A 1.35 kg cabinet heater hangs on one EN 60715 rail, 35 × 7.5 mm with 1 mm lips. This part joins the two, and the fitter uses no tools.

Datum: the rail's middle height, and the heater's seat, which is a flat recess 41.4 mm wide and 0.8 deep. One 4.2 × 13 tapping screw, head 8 × 3.5, holds the part at height 0 and must bite 10 mm deep.

A spring of 1.8 mm wire stands on the rail's top edge and lifts the heater with 32 N. It pushes up at height 31, at 14.4 mm on either side of the middle, and must stay in the part when the heater is off the rail. Pushing the heater down a little over 1 mm should free it; the spring stands 2 mm of travel at most.

A 100 N pull at the heater's top puts 360 N on the rail's upper lip. Nothing may reach more than 5.5 mm behind the lips' front faces.

Hook, floor and catch share one profile along the rail, so the clip is a 41 mm length of extruded 6063-T6 with one drilled hole. Its width fits the recess, which keeps it from turning on its single screw. The floor is 3 mm thick and leaves the screw its 10 mm of bite.

The upper hook is 2.5 mm thick. With 360 N at its tip, 15.6 mm below the root, it sees 360 × 15.6 / (41 × 2.5² / 6) = 130 MPa, below the alloy's yield point. Between floor and hook is a slot, 1.9 mm wide and 1.7 mm at its mouth, which takes both the rail's lip and the wire. Two spots staked in under the wire's shoulders keep the spring in.

The lower catch reaches 1.3 mm up behind the rail, so that much push frees it. Its ramp guides the lip in, and its slot narrows to 1.1 mm, which seats a 1 mm lip with 0.1 mm of play. After 2 mm of travel, the hook's tip meets the rail's trough and protects the spring.

CAD program (FreeCAD, mm):

```python
"""Rail clip."""

import math

import FreeCAD as App
import Part
from FreeCAD import Vector

SCREW_HOLE = 4.5
RAIL = 35.2
CLIP_W = 41
CLIP_T = 3
HOOK_T, HOOK_SLOT, HOOK_MOUTH, HOOK_REACH, HOOK_ROOF = 2.5, 1.9, 1.7, 2.2, 31  # its tip meets the rail's trough after 2 mm, and so saves the spring
CATCH_SLOT, CATCH_MOUTH, CATCH_REACH, CATCH_OUT, STAKE, STAKE_D = 1.1, 1.7, 1.3, 4, 2.6, 0.9
SPRING_D = 1.8
SPRING_R = 3.6
HUMP = 1.5
HUMP_ANGLE = 90
SHOULDER_Y = 4 * SPRING_R * math.sin(math.radians(HUMP_ANGLE)) + 2 * HUMP * math.cos(math.radians(HUMP_ANGLE))


def soften(prism, radius):
    """Rounds the long edges of a section extruded along y."""
    edges = [e for e in prism.Edges if e.BoundBox.YLength > CLIP_W - 0.001]
    return prism.makeFillet(radius, edges)


def clip_section():
    low, mouth, hook, tip = -RAIL / 2, CLIP_T + CATCH_MOUTH, CLIP_T + HOOK_SLOT, RAIL / 2 - HOOK_REACH
    points = [
        (0, low - 7),
        (CLIP_T, low - 7),
        # catch
        (CLIP_T, low - 3),
        (CLIP_T + CATCH_OUT, low - 4),
        (CLIP_T + CATCH_OUT, low - 1),
        (mouth + 0.8, low + CATCH_REACH),
        (mouth, low + CATCH_REACH),
        (CLIP_T + CATCH_SLOT, low),
        (CLIP_T, low),
        # hook
        (CLIP_T, HOOK_ROOF),
        (hook, HOOK_ROOF),
        (hook, RAIL / 2),
        (CLIP_T + HOOK_MOUTH, RAIL / 2 - 0.5),
        (CLIP_T + HOOK_MOUTH, tip),
        (hook + HOOK_T, tip),
        (hook + HOOK_T, HOOK_ROOF + 2.5),
        (0, HOOK_ROOF + 2.5),
    ]
    points.append(points[0])
    return Part.Face(Part.makePolygon([Vector(x, -CLIP_W / 2, z) for x, z in points]))


staked = True

clip = soften(clip_section().extrude(Vector(0, CLIP_W, 0)), 0.3)
clip = clip.cut(Part.makeCylinder(SCREW_HOLE / 2, CLIP_T + 2, Vector(-1, 0, 0), Vector(1, 0, 0)))

if staked:  # a slug pushed in under each of the spring's shoulders, which leaves its middle free to sag
    slugs, pits = [
        [
            Part.makeCylinder(STAKE / 2, STAKE_D, Vector(x - STAKE_D, y, HOOK_ROOF - SPRING_D - STAKE / 2), Vector(1, 0, 0))
            for y in (-SHOULDER_Y, SHOULDER_Y)
        ]
        for x in (CLIP_T + HOOK_SLOT, CLIP_T + HOOK_SLOT + HOOK_T)
    ]
    clip = clip.multiFuse(slugs).removeSplitter()
    clip = clip.cut(pits)

result = clip
Part.show(result)
```
